This beam is the left half of a robot's lower arm, between shoulder and elbow. Design it to be closed on its outer side by a 6 mm cover of the same outline.

Datum: shoulder axis, z towards the elbow, x forward.
- Shafts of 30 mm at z 0 and z 635 run in flanged bushes, 34 mm outside, with flanges 42 × 2 mm on the inner side.
- Beam and cover turn between turret cheeks 38 mm apart.
- A hydraulic rod's eye, 20 mm wide and 42 mm across, has a 20 mm pin at (93, 594). It pushes or pulls up to 11.9 kN.
- That cylinder, 58 mm square, lies in front. With the arm upright its foot is at (150, 35). The arm swings from 71° back to 39° forward.
- A cross bar to the other beam takes an M8 screw at (−14, 326).
- Outside, a wear plate takes M8 at (−25, 463) and (−26, 421), and M6 at (−39, 445).
- Leads of 6 and 3 mm run inside, from shoulder to elbow.

30 a year, outdoors.

The beam has to be light, stiff and hollow, so it is milled from 7075-T6 plate on both sides and painted. It is 30 mm deep, which with the cover makes 36 mm and leaves 1 mm to each cheek.

A channel open to the cover carries the leads and leaves a 6 mm web on the inner side. Two 20 mm holes through that web let them in and out. Thirty M5 threads along the rims tie the cover on, so that the two act as a box.

At the rod's eye the front edge grows into a nose with an open pocket, 24 mm deep, which gives the eye 2 mm on each side. The pin then stands in 6 mm of beam and 6 mm of cover: 11,900 / (2 × 6 × 20) = 50 MPa. Below the nose the front edge is cut back for the cylinder, to a corner of the outline at (54, 70). With the arm 71° back, the cylinder's axis passes 30.9 mm from the edge. The barrel, a little slimmer than its 58 mm caps, reaches 28.3 mm there, which leaves 2.6 mm. With the corner at (57, 70) the axis would pass only 28.2 mm from the edge near z 81, and the two would touch. The designers of the cover, and of the right beam and its cover, are asked for the same corner at (54, 70).

Shallow recesses take most of the bush flanges' thickness. The beam is the mirror image of the right one.

The model, in build123d:

```python
"""Left beam."""

from dataclasses import dataclass, replace
from build123d import *

LOWER_ARM = 635
ARM_PIN = (93, 594)  # rod eye in the lower arm
CH = -0.5  # as the third number of a corner: a lead-in chamfer; positive numbers are radii
PITCH = {3: 0.5, 4: 0.7, 5: 0.8, 6: 1, 8: 1.25, 10: 1.5}
CLEARANCE = {3: 3.4, 4: 4.5, 5: 5.5, 6: 6.6, 8: 9, 10: 11}
CAP_HEAD = {3: 5.5, 4: 7, 5: 8.5, 6: 10, 8: 13, 10: 16}
CAP = "ISO4762"
BUTTON = "ISO7380"
SUNK = "ISO10642"
ARM_Y, ARM_W, ARM_COVER = 187, 36, 6
ARM_IN, ARM_OUT = ARM_Y - ARM_W / 2, ARM_Y + ARM_W / 2
ARM_BUSH = 34
PIN_D = 20
ARM_SIDE = [(-28, -28, 26.5), (20, -28, 27), (54, 70, 60), (56, 195, 200), (41, 347, 60), (53, 440, 200), (54, 522, 14), (104, 538, 14), (116, 585, 30), (108, 620, 20),
            (10, 675, 25), (-43, 630, 25), (-3, 590, 12), (-24, 531, 30), (-30, 494, 5), (-52, 516, 2), (-59, 444, 40), (-34, 311, 300), (-23, 200, 200), (-23, 60, 100)]
ARM_CHANNEL = [(-4, 58, 11), (36, 58, 11), (36, 195), (23, 347), (34, 450), (43, 596, 11), (18, 596, 11), (-8, 480), (-2, 326)]
ARM_POCKET = [(70, 500), (140, 500), (140, 680), (70, 680)]
ARM_SCREW_ROWS = [(32, 646), (55, 628), (54, 595), (50, 563), (45, 524), (44, 486), (44, 451), (41, 417), (37, 385), (32, 347), (36, 311), (40, 273), (43, 234), (46, 195),
                  (47, 153), (47, 114), (46, 75), (7, 590), (-4, 563), (-15, 526), (-21, 485), (-19, 379), (-24, 345), (-24, 307), (-19, 269), (-16, 229), (-14, 191),
                  (-14, 152), (-14, 113), (-14, 86)]
BEAM_PLATE_T = 4
ARM_BOLT_PAIR, ARM_KNOB_AT = [(-25, 463), (-26, 421)], (-39, 445)
ARM_TIE, ARM_PORTS = (-14, 326), [(24, 135), (29, 580)]
Y = Vector(0, 1, 0)
CUT = Mode.SUBTRACT
HERE = Location()


def facing(point, out, x_dir=None):
    """A place at the point, with its z along out."""
    return Plane(point, x_dir=x_dir, z_dir=out).location


def outline(corners):
    """A closed outline; a corner's third number rounds it, or chamfers it if negative."""
    points = [c[:2] for c in corners]
    clockwise = sum(a[0] * b[1] - a[1] * b[0] for a, b in zip(points, points[1:] + points[:1])) < 0
    with BuildSketch() as sketch:
        Polygon(*(points[::-1] if clockwise else points), align=None)
        for u, v, size in (c for c in corners if len(c) == 3):
            corner = sketch.vertices().sort_by_distance((u, v, 0))[0]
            fillet(corner, size) if size > 0 else chamfer(corner, -size)
    return sketch.sketch


def discs(d, *centres):
    with BuildSketch() as sketch:
        with Locations(*(centres or [(0, 0)])):
            Circle(d / 2)
    return sketch.sketch


def across(sketch, y0, y1, mode=Mode.ADD):
    """Extrudes a sketch in x and z."""
    extrude(Plane.XZ.offset(-y0) * sketch, y1 - y0, dir=Y, mode=mode)


def turned(corners, mode=Mode.ADD, at=HERE):
    """Revolves an outline in r and z."""
    revolve(at * (Plane.XZ * outline(corners)), Axis.Z.located(at), mode=mode)


def seat(d, depth, point, out):
    """A bore with a lead-in, sunk into the face at the point."""
    turned([(0, 0), (d / 2 - CH, 0), (d / 2, CH), (d / 2, -depth), (0, -depth)], CUT, facing(point, out))


@dataclass(frozen=True)
class Screws:
    """Screws of one size: each spot is under a head, z outwards; grip is the thickness that they clamp. A dowel's spot is its outer end, its grip the length to the joint."""

    standard: str
    d: float
    length: float
    grip: float
    spots: list

    def at(self, *places):
        return replace(self, spots=[place * spot for place in places for spot in self.spots])

    @property
    def both(self):
        """With their mirror images on the other side of y = 0."""
        flip = lambda v: Vector(v.X, -v.Y, v.Z)
        return replace(self, spots=self.spots + [facing(flip(s.position), flip(s.z_axis.direction)) for s in self.spots])


def on_y(y, way, points):
    return [facing((x, y, z), Y * way) for x, z in points]


def clear(*patterns, sink=0, series=CLEARANCE):
    """Clearance holes, countersunk for such heads, or counterbored as deep as sink."""
    low, high = (Align.CENTER, Align.CENTER, Align.MAX), (Align.CENTER, Align.CENTER, Align.MIN)
    for s in patterns:
        with Locations(*s.spots):
            Cylinder(series[s.d] / 2, s.grip + 0.1, align=low, mode=CUT)
            if s.standard == SUNK:
                Cone(s.d / 2, 1.12 * s.d, 0.62 * s.d, align=low, mode=CUT)
            if sink:
                Cylinder(CAP_HEAD[s.d] / 2 + 0.5, sink, align=high, mode=CUT)


def tap(*patterns):
    """Tapped holes, drilled three and a half pitches past the screws' tips."""
    for s in patterns:
        with Locations(*(spot * Pos(0, 0, -s.grip) for spot in s.spots)):
            Cylinder(s.d / 2, s.length - s.grip + 3.5 * PITCH[s.d], align=(Align.CENTER, Align.CENTER, Align.MAX), mode=CUT)


ARM_SCREWS = Screws(SUNK, 5, 16, ARM_COVER, on_y(-ARM_OUT, -1, ARM_SCREW_ROWS)).both
ARM_BOLTS = Screws(BUTTON, 8, 25, ARM_COVER + BEAM_PLATE_T, on_y(-ARM_OUT - BEAM_PLATE_T, -1, ARM_BOLT_PAIR)).both
ARM_KNOBS = Screws(CAP, 6, 20, ARM_BOLTS.grip, on_y(-ARM_OUT - BEAM_PLATE_T, -1, [ARM_KNOB_AT])).both
CROSS_SCREWS = Screws(CAP, 8, 35, 20, on_y(-ARM_IN - 20, -1, [ARM_TIE])).both


def make_right_beam():
    """A milled beam: a cable channel under its cover, and a pocket for the rod eye."""
    face = ARM_COVER - ARM_OUT
    with BuildPart() as beam:
        across(outline(ARM_SIDE), face, -ARM_IN)
        across(outline(ARM_CHANNEL), face, -ARM_IN - 6, CUT)
        across(outline(ARM_POCKET), face, -ARM_IN - 6, CUT)
        for z in (0, LOWER_ARM):
            across(discs(43, (0, z)), -ARM_IN - 1.2, -ARM_IN, CUT)
            seat(ARM_BUSH, ARM_W, (0, -ARM_IN - 1.2, z), Y)
        seat(PIN_D, 6, (ARM_PIN[0], -ARM_IN - 6, ARM_PIN[1]), -Y)
        across(discs(20, *ARM_PORTS), face, -ARM_IN, CUT)
        clear(CROSS_SCREWS, sink=10)
        tap(ARM_SCREWS, ARM_BOLTS, ARM_KNOBS)
    return beam.part


piece = make_right_beam()

with BuildPart() as part:
    mirror(piece, Plane.XZ)

result = part.part
```
